At the top of a quad's twin-tube damper, one piece has to centre the rod, the inner cylinder and the outer tube on each other, and carry the seals. Depths are from its top face, which a closing washer of 13 mm bore holds down.

- Rod: 9.98 mm, sliding and oiled.
- Rod seal: 10 × 22 × 7 mm, pressed in, flush with the top.
- Outer tube: 29.4 mm bore down to 8.7 mm; sealed by an O-ring, 26.5 × 1.5 mm, at 20 % squeeze.
- Cylinder: its end lies at 13 mm, with a socket 20.2 mm wide and 5.3 mm deep, for a press fit.
- A rubber buffer strikes the lower face, at 18 mm, with 2,500 N; a landing pushes on the top with 1,550 N.
- Oil that creeps up the rod must drain to the jacket outside the cylinder, not load the seal.
- 200,000 a year.

This stepped round piece suits pressed and sintered steel, with the fits and the groove turned afterwards. The rod runs directly in the sintered bore, 10 mm wide and 7.7 mm long. There is no separate bush, which is a trade-off against wear.

The head is 29.25 mm across and 7 mm high. Its O-ring groove has a 27 mm root, so the 1.5 mm cord is left 1.2 mm. Below it a 26 mm waist stays clear of the tube. The spigot is 20.24 mm, 0.04 mm over the socket, and 5 mm long, so the shoulder meets the cylinder's end before the spigot bottoms.

The seal's seat is 7.3 mm deep, with a small countersink to lead the seal in. Under it a sump, 15 mm across and 3 mm deep, collects the oil that creeps past the rod, and a 1.5 mm cross hole drains it through the waist to the jacket.

The part in CadQuery (millimetres):

```python
"""Rod guide. Its lower face is on z = 0; the top face, from which the brief counts depths, is at z = 18."""

import cadquery as cq

TUBE_D = 32
SEAL_D = 22
SEAL_SEAT = 7.3
LEAD_IN = 0.3
GUIDE_D, GUIDE_H, GUIDE_HEAD, GUIDE_WAIST_D, GUIDE_BORE = 29.25, 18, 7, 26, 10
SOCKET_D = 20.2
PRESS_D, GUIDE_SPIGOT = SOCKET_D + 0.04, 5  # the spigot is turned to this, and pressed in up to its shoulder
GROOVE_D = 27
GROOVE_W = 2.15
SUMP_D, SUMP_H, DRAIN_D, DRAIN_Z = 15, 3, 1.5, 9


def ring(outside, bore, height):
    return cq.Workplane("XY").circle(outside / 2).circle(bore / 2).extrude(height)


def guide_body(spigot):
    """The rod guide without its bores and groove."""
    waist = (
        cq.Workplane("XY")
        .workplane(offset=GUIDE_SPIGOT)
        .circle(GUIDE_WAIST_D / 2)
        .extrude(GUIDE_H - GUIDE_SPIGOT)
    )
    head = (
        cq.Workplane("XY")
        .workplane(offset=GUIDE_H - GUIDE_HEAD)
        .circle(GUIDE_D / 2)
        .extrude(GUIDE_HEAD)
    )
    return cq.Workplane("XY").circle(spigot / 2).extrude(GUIDE_SPIGOT).union(waist).union(head)


guide = (
    guide_body(PRESS_D)
    .faces("<Z").edges().chamfer(LEAD_IN)
    .faces(">Z").workplane().cskHole(SEAL_D, SEAL_D + 2 * LEAD_IN, 90, SEAL_SEAT)
    .faces(">Z").workplane().hole(SUMP_D, SEAL_SEAT + SUMP_H)
    .faces(">Z").workplane().hole(GUIDE_BORE)
)
groove = ring(TUBE_D, GROOVE_D, GROOVE_W).translate((0, 0, GUIDE_H - (GUIDE_HEAD + GROOVE_W) / 2))
# drains the seal to the jacket
drain = cq.Workplane("XZ").center(0, DRAIN_Z).circle(DRAIN_D / 2).extrude(GUIDE_D / 2)

result = guide.cut(groove).cut(drain)
```
